A field carrier's two halves meet at a central joint, and each half ends in a steel tube, 101.6 mm square with 3 mm walls and 6 mm corner radii. Design the piece that ends this tube and mates with the joint's flat face, 190 mm across. That face has eight M12 threads, 15.9 mm deep, evenly spaced on a 160 mm circle, the first 22.5 degrees from a line square to the tube's side. Centred on the same axis, one of the two joint faces has a pilot 90 mm across and 5 mm high, with an 80 mm cap reaching on into the tube. The screws go in from the tube's side and need room for their 18 mm heads. The worst load is a steering moment of 1,650 N m about the vertical. It works outdoors in mud; four are needed a year.

The joint face fixes the outside at 190 mm and the bolt circle at 160 mm. The flange is a flat ring, laser cut from S355 so that it welds to the tube, with its joint face masked when the frame is coated.

I turn the eight 13.5 mm holes by 22.5 degrees to meet the threads, so that none lies on a corner of the tube. A head there would clear the corner by under 2 mm. Now the nearest heads stand 14 mm off the tube's sides, which leaves room for the weld and a key.

Under 1,650 N m the outermost bolts pull 1,650 × 0.0739 / 0.0256 = 4.8 kN each. With 23 mm from bolt to tube and 63 mm of plate to each bolt, 9.53 mm plate bends at about 115 MPa. Plate of 6.35 mm would see 260 MPa, too much with shocks on top. The 90.3 mm bore centres on the pilot and lets the cap through.

The part in CadQuery (millimetres):

```python
"""Backbone flange."""

import cadquery as cq

PLATE_M = 9.53
CLEARANCE = {3: 3.4, 4: 4.5, 5: 5.5, 6: 6.6, 8: 9, 10: 11, 12: 13.5}
JOINT_D, JOINT_BOLTS, JOINT_BOLT_R, JOINT_PILOT = 190, 8, 80, 90

result = (
    cq.Workplane("XY")
    .circle(JOINT_D / 2)
    .circle((JOINT_PILOT + 0.3) / 2)
    .polarArray(JOINT_BOLT_R, 180 / JOINT_BOLTS, 360, JOINT_BOLTS)
    .circle(CLEARANCE[12] / 2)
    .extrude(PLATE_M)
)
```
